- Closes the rod end of a 20 mm bore air cylinder, guides the rod and carries the pivots on which the cylinder rocks.
- Datum: pivot axis x = 0 on the cylinder's centre line, x toward the tail (mm).
- Pivots: an M5 × 10 screw each side clamps a 5.0 long collar to the cap. The collars' inner ends are 28.5 apart.
- Barrel: starts at x = 7.6 with a skirt of 22.2 bore, 7.6 deep and 0.8 thick, which can be rolled inward.
- Rod: 7.94, in a bush 8 × 10 × 8 with a lip seal 8 × 12 × 2.8.
- Also holds a 19.5 × 1.5 O-ring and a rubber bumper, 19 × 13 × 2.
- G1/8 port on top, feeding the piston's front.
- Nose thread M22 × 1.5, on a nose 12 long. The linkage needs the space ahead of x = −25.
- 1.0 MPa; 314 N on the pivots. 6,000 a year.

Nearly every feature is round and shares the rod's axis, so the cap is turned from 6061-T6 bar. Spigot and bush seat are cut in one chucking, which keeps rod and barrel in line. Flats, port and pivot holes follow on a mill.

The 22.15 mm spigot enters the skirt with 0.05 mm of play. Its 21 mm groove takes the rolled rim. The O-ring's groove is 19.8 mm across, leaving 1.2 mm for a 1.5 mm cord, a 20% squeeze.

The body is 31.5 mm round with flats 28.5 mm apart, for the collars and the port. The port drops in behind the bush, and air follows the rod through a 13 mm gallery to the piston. This avoids cross drillings and plugs.

The pivot holes are flat-bottomed and 7.7 mm deep, which leaves 1.5 mm below them and 1.3 mm to the edge of the gallery. Their 6.3 mm of thread takes the 5 mm of screw that passes the collar.

CAD program (CadQuery, mm):

```python
"""Front cap."""

from math import radians, tan
import cadquery as cq

CAP_D, CAP_AF, CAP_EDGE = 31.5, 28.5, 0.4
FRONT_CAP_L = 12.4
COLLAR_D, COLLAR_L = 25.5, 1.4
NOSE_D, NOSE_PITCH, NOSE_L = 22, 1.5, 12  # M22 x 1.5, ISO 6432 mounting nose
NOSE_RELIEF_D, NOSE_RELIEF_L, NOSE_CHAMFER = 19.8, 2.15, 1.2
NOSE_THREAD_DEPTH, NOSE_THREAD_ROOT = 0.9, 0.25
PORT_D = 9.728
PORT_DRILL = 8.8
PORT_DRILL_L = 12
PORT_THREAD_L, PORT_TAP_LEAD = 7.4, 2.3  # full thread as ISO 7-1 asks, and the tap's lead below it
ROLL_GROOVE_D, ROLL_GROOVE_W = 21, 2.15
SPIGOT_D, SPIGOT_L, SPIGOT_CHAMFER = 22.15, 7.5, 0.7
GASKET_AT, GASKET_GROOVE_D, GASKET_GROOVE_W = 3.6, 19.8, 2.15  # from the collar
BUMPER_D = 19
BUMPER_SEAT = 1
BUSH_D = 10
GALLERY_D, GALLERY_X = 13, 3.4  # air way round the rod, from the port to the piston
ROD_CLEARANCE_D = 8.6
NOSE_LIP = 1.2
ROD_SEAL_D = 12
ROD_SEAL_GROOVE_W = 3.15
BUSH_AT = 5.4
PIVOT_D = 5
PIVOT_THREAD_L, PIVOT_DRILL, PIVOT_DRILL_L = 6.3, 4.2, 7.7  # flat-bottomed, 1.5 clear of the air way
LEAD_IN = 0.3
NOSE_X = -FRONT_CAP_L / 2 - NOSE_L
BARREL_X = FRONT_CAP_L / 2 + COLLAR_L
PORT_TAP_L = PORT_THREAD_L + PORT_TAP_LEAD


def half_section(points, plane="XY"):
    """Half the section of a turned piece, from (place along the axis, diameter)."""
    return cq.Workplane(plane).polyline([(x, d / 2) for x, d in points]).close()


def spigot(face, way):
    """From the floor of the bumper's seat out to the collar, for a cap whose collar ends at face and whose spigot points that way."""
    gasket_end, flank = GASKET_AT + GASKET_GROOVE_W, (SPIGOT_D - ROLL_GROOVE_D) / 2
    steps = [(SPIGOT_L - BUMPER_SEAT, 0), (SPIGOT_L - BUMPER_SEAT, BUMPER_D), (SPIGOT_L, BUMPER_D), (SPIGOT_L, SPIGOT_D - 2 * SPIGOT_CHAMFER),
             (SPIGOT_L - SPIGOT_CHAMFER, SPIGOT_D), (gasket_end, SPIGOT_D), (gasket_end, GASKET_GROOVE_D), (GASKET_AT, GASKET_GROOVE_D), (GASKET_AT, SPIGOT_D),
             (ROLL_GROOVE_W + flank, SPIGOT_D), (ROLL_GROOVE_W, ROLL_GROOVE_D), (0, ROLL_GROOVE_D),
             (0, COLLAR_D), (-COLLAR_L, COLLAR_D), (-COLLAR_L, CAP_D - 2 * CAP_EDGE), (-COLLAR_L - CAP_EDGE, CAP_D)]
    return [(face + way * x, d) for x, d in steps]


def port_section():
    """A G1/8 port in the top flat: lead-in, thread, and the drilled way down."""
    top = CAP_AF / 2
    steps = [(0, 0), (0, PORT_D + 2 * LEAD_IN), (LEAD_IN, PORT_D), (PORT_TAP_L, PORT_D), (PORT_TAP_L, PORT_DRILL), (PORT_DRILL_L, PORT_DRILL), (PORT_DRILL_L, 0)]
    return half_section([(top - depth, d) for depth, d in steps], "ZX")


def nose_groove():
    """One turn of the groove of the nose thread, starting a pitch in front of the nose."""
    start, top = NOSE_X - NOSE_PITCH, NOSE_D / 2 + 0.1
    root = NOSE_D / 2 - NOSE_THREAD_DEPTH
    mouth = NOSE_THREAD_ROOT / 2 + (top - root) * tan(radians(30))
    helix = cq.Wire.makeHelix(NOSE_PITCH, NOSE_PITCH, root, center=cq.Vector(start, 0, 0), dir=cq.Vector(1, 0, 0))
    return (
        cq.Workplane("XZ")
        .polyline([(start - NOSE_THREAD_ROOT / 2, root), (start + NOSE_THREAD_ROOT / 2, root), (start + mouth, top), (start - mouth, top)])
        .close()
        .sweep(helix, isFrenet=True)
    )


half = FRONT_CAP_L / 2
thread_end = -half - NOSE_RELIEF_L
seal_x = NOSE_X + NOSE_LIP
groove = nose_groove()
cap = half_section([*spigot(BARREL_X, 1), (CAP_EDGE - half, CAP_D), (-half, CAP_D - 2 * CAP_EDGE), (-half, NOSE_RELIEF_D),
                    (thread_end, NOSE_RELIEF_D), (thread_end, NOSE_D), (NOSE_X + NOSE_CHAMFER, NOSE_D),
                    (NOSE_X, NOSE_D - 2 * NOSE_CHAMFER), (NOSE_X, 0)]).revolve(360, (0, 0, 0), (1, 0, 0))
for turn in range(round((thread_end - NOSE_X) / NOSE_PITCH) + 1):
    cap = cap.cut(groove.translate((turn * NOSE_PITCH, 0, 0)))

# Rod way: lip, groove of the rod seal, the seat of the bush, then the air gallery
floor = BARREL_X + SPIGOT_L - BUMPER_SEAT
rod_way = half_section([(NOSE_X, 0), (NOSE_X, ROD_CLEARANCE_D + 2 * LEAD_IN), (NOSE_X + LEAD_IN, ROD_CLEARANCE_D), (seal_x, ROD_CLEARANCE_D),
                        (seal_x, ROD_SEAL_D), (seal_x + ROD_SEAL_GROOVE_W, ROD_SEAL_D), (seal_x + ROD_SEAL_GROOVE_W, ROD_CLEARANCE_D),
                        (NOSE_X + BUSH_AT, ROD_CLEARANCE_D), (NOSE_X + BUSH_AT, BUSH_D), (GALLERY_X - LEAD_IN, BUSH_D),
                        (GALLERY_X, BUSH_D + 2 * LEAD_IN), (GALLERY_X, GALLERY_D), (floor, GALLERY_D), (floor, 0)]).revolve(360, (0, 0, 0), (1, 0, 0))
cap = (
    cap.cut(rod_way)
    .intersect(cq.Workplane("XY").box(4 * CAP_D, CAP_AF, CAP_AF))
    .cut(port_section().revolve(360, (0, 0, 0), (1, 0, 0)))
)
for plane in ("XZ", "ZX"):
    flat = cq.Workplane(plane).workplane(offset=CAP_AF / 2)
    cap = cap.cut(flat.circle(PIVOT_D / 2).extrude(-PIVOT_THREAD_L))
    cap = cap.cut(flat.circle(PIVOT_DRILL / 2).extrude(-PIVOT_DRILL_L, combine=False))

result = cap
```
